This is the outer side of a gear case on a portable drive unit, and it also carries the handle by which crews lift that side. A steel band 2 mm thick forms the front, top and back of the case and is joined to it tightly. Measure back from the band's front and up from the base plate's underside: the band is 133 mm long and its top is at 242 mm, with corners of 4 mm radius.

M4 screws enter two posts at 8 mm back, 134 and 226 mm up, and the base's edge at 25 and 110 mm back, 4 mm up. The handle has M5 threads at 18 and 114 mm back, 106 mm up. A shaft end turns 2 mm inside. Lifting gives up to 300 N. Rain and mud; 200 a year.

With a shaft end turning only 2 mm behind it, the side must not dent or bow when someone heaves on the handle. I make it a flat sheet of 3 mm DC01, thicker than the band. It is laser cut, welded to the band along front, top and back, and powder coated with it.

The outline follows the band's outside, 133 mm wide with the same 4 mm corners, so the weld runs along a flush edge. It starts 2 mm below the base's underside and is 244 mm high, so it covers the base's edge completely. Four 4.5 mm holes take the M4 screws: two into the posts and two into the base, so that the handle's pull goes into solid parts. Two holes of 5.5 mm, 96 mm apart, take the handle's screws from inside.

The part in build123d (millimetres):

```python
"""Gear cover. The side of the gear case, which carries a handle.

x runs back and y up: the band's front lies at x = 67, the base plate's underside at y = 83. The outer face is z = 0.
"""

from build123d import *

CLEAR = {3: 3.4, 4: 4.5, 5: 5.5, 6: 6.6, 8: 9, 10: 11}
BEAM_H = 75
REST = (30, 24, 8)
DECK_H, DECK_T = BEAM_H + REST[2], 8
LIFT_BACK = 198
COVER_T, COVER_SIDE_T, COVER_FRONT, COVER_H, COVER_SCREW_YS = 2, 3, 69, 325, (92, 177)  # the band stands 3 or more off every gear
COVER_POST = (12, 22)
COVER_POST_HS = (211, 303)
COVER_POST_HOLES = 12
COVER_POSTS = [(COVER_FRONT + COVER_POST[0] / 2, h + COVER_POST_HOLES / 2) for h in COVER_POST_HS]
EDGE_H = DECK_H + DECK_T / 2
SIDE_HANDLE_AT, SIDE_HANDLE_SPAN = (133, 189), 96


def outline(points, plane=Plane.XY):
    """A closed figure; a third number chamfers that corner, or rounds it if negative."""
    with BuildSketch(plane) as figure:
        Polygon(*[p[:2] for p in points], align=None)
        for u, v, size in (p for p in points if len(p) == 3):
            corner = figure.vertices().sort_by_distance((u, v, 0))[0]
            if size > 0:
                chamfer(corner, size)
            else:
                fillet(corner, -size)
    return figure.sketch


def cover_outline(grown, low):
    """The inside of the gear cover's band from the height low upward, grown all round."""
    front, back, top, radius = COVER_FRONT - grown, LIFT_BACK + grown, COVER_H - COVER_T + grown, COVER_T + abs(grown)
    return outline([(front, low), (back, low), (back, top, -radius), (front, top, -radius)])


with BuildPart() as cover:
    extrude(cover_outline(COVER_T, DECK_H - 2), COVER_SIDE_T)
    with Locations(*COVER_POSTS, *[(y, EDGE_H) for y in COVER_SCREW_YS]):
        Hole(CLEAR[4] / 2)
    with Locations(SIDE_HANDLE_AT), GridLocations(SIDE_HANDLE_SPAN, 0, 2, 1):
        Hole(CLEAR[5] / 2)

result = cover.part
```
